- Job: cover a servo motor's rear end turns and rotor so that no loose lead reaches them, and hold four wire splices.
- Datum: shaft axis and the end insulator's top, on which the part rests; angles from +X, clockwise as seen from the splices' side.
- Insulator: a twelve-sided wall, from 41.1 to 42.0 from the axis at the middle of each side; inner fences facing the axis at 32.8, with a gap of about 3.4 between two of them at 217.5 degrees.
- A bearing hub, 38.4 across, stands through the middle.
- Splices: 3.4 square, 12 long, lying square to the radius at 37.5 from the axis, at 7.5, 105, 150 and 270 degrees. Coil ends of 0.8 come up beside them, and motor leads of 2 mm enter the other ends of all but the one at 7.5 degrees, the star point, which takes three coil ends and no lead; two thermistor wires of 0.8 come up at 68 degrees and run on behind the part.
- Outside limit: 42.2 from the axis.
- About 110 C; varnished in place. 20,000 a year.

This is a flat cover with locating and holding features on opposite faces, which suits a two-plate mould. PBT-GF30 V0 insulates and stands the heat.

The disc is 83.6 across and 1.2 thick, so its rim rests on the middle of each side of the insulator's wall. Its 39.4 mm hole leaves 0.5 round the hub, and 0.65 at most, where the ring's play opens the gap on one side. That is too little for a 2 mm lead or a thermistor wire of 0.8 to slip through. A 40 mm hole would stop only the lead, for its gap of 0.8 opens to 0.95. A skirt 2 mm deep centres it inside the fences with 0.15 of play, and a key 2.6 wide drops between two of them, so the ring cannot turn. The key would fit the other gaps too, so the fitter must pick the right one.

On the back, each splice lies between two ribs 3.4 apart, 8 long and 3 high. The ribs are shorter than the splice, which leaves its ends free for the wires. A 3.5 mm hole lies 14 degrees from each splice, enough for the three coil ends of the star point, and a fifth takes the thermistor's wires.

CAD program (build123d, mm):

```python
"""Lead ring. z = 0 on the rear insulator's top, and +z points into the insulator: skirt and key lie above z = 0, disc and cradles below. It covers end turns and rotor, so that no lead can reach them, and has a cradle for each splice."""

import math
from build123d import *

DRAFT_PLASTIC = 0.5
DRAFT_CORE = 1
TIE_ANGLE = 22.5
STATOR_BORE = 65
SLOTS = 12
INSULATOR_H = 11
INSULATOR_SETBACK = 0.15
LEAD_RING_OD, LEAD_RING_ID, LEAD_RING_T, LEAD_RING_SKIRT, LEAD_RING_PLAY, LEAD_RING_KEY, WIRE_HOLE = 83.6, 39.4, 1.2, 2, 0.3, 2.6, 3.5  # the inside leaves 0.5 round the bearing's hub, too little for a thermistor wire of 0.8
SPLICE_D = 3.4
SPLICE_RADIUS = 37.5
CRADLE_LEN = 8
CRADLE_H = 3
WIRE_HOLE_AT = 14
SPLICES = {"U": (105, -1), "V": (150, -1), "W": (270, 1), "star": (7.5, -1)}  # angle, and the way round in which its mouth faces
THERMISTOR_HOLE_AT = 68
HALF_SLOT = 180 / SLOTS
TEETH = [TIE_ANGLE + 2 * HALF_SLOT * k for k in range(SLOTS)]  # angles of the stator's teeth; a fence of the insulator stands at each


def tan(degrees):
    return math.tan(math.radians(degrees))


def polar(radius, degrees):
    return radius * math.cos(math.radians(degrees)), radius * math.sin(math.radians(degrees))


def level(z):
    return Plane.XY.offset(z)


WIRE_HOLES = {name: angle - sense * WIRE_HOLE_AT for name, (angle, sense) in SPLICES.items()}

skirt = STATOR_BORE / 2 + INSULATOR_SETBACK + INSULATOR_H * tan(DRAFT_CORE) - LEAD_RING_PLAY / 2
with BuildPart() as ring:
    with BuildSketch(level(-LEAD_RING_T)):
        Circle(LEAD_RING_OD / 2)
        Circle(LEAD_RING_ID / 2, mode=Mode.SUBTRACT)
        with Locations([polar(SPLICE_RADIUS, a) for a in (*WIRE_HOLES.values(), THERMISTOR_HOLE_AT)]):
            Circle(WIRE_HOLE / 2, mode=Mode.SUBTRACT)
    extrude(amount=LEAD_RING_T)
    # a skirt centres it in the fences, and a key between two of them clocks it
    with BuildSketch():
        Circle(skirt - LEAD_RING_SKIRT * tan(DRAFT_CORE))
        Circle(skirt - LEAD_RING_T, mode=Mode.SUBTRACT)
        with PolarLocations(skirt, 1, TEETH[SLOTS // 2] + HALF_SLOT):
            Rectangle(2 * LEAD_RING_T - 0.4, LEAD_RING_KEY)
    extrude(amount=LEAD_RING_SKIRT)
    with BuildSketch(level(-LEAD_RING_T)):
        with Locations([Rot(0, 0, angle) * Pos(SPLICE_RADIUS, 0) for angle, _ in SPLICES.values()]):
            with GridLocations(SPLICE_D + LEAD_RING_T, 0, 2, 1):
                Rectangle(LEAD_RING_T, CRADLE_LEN)
    extrude(amount=-CRADLE_H, taper=DRAFT_PLASTIC)

result = ring.part
```
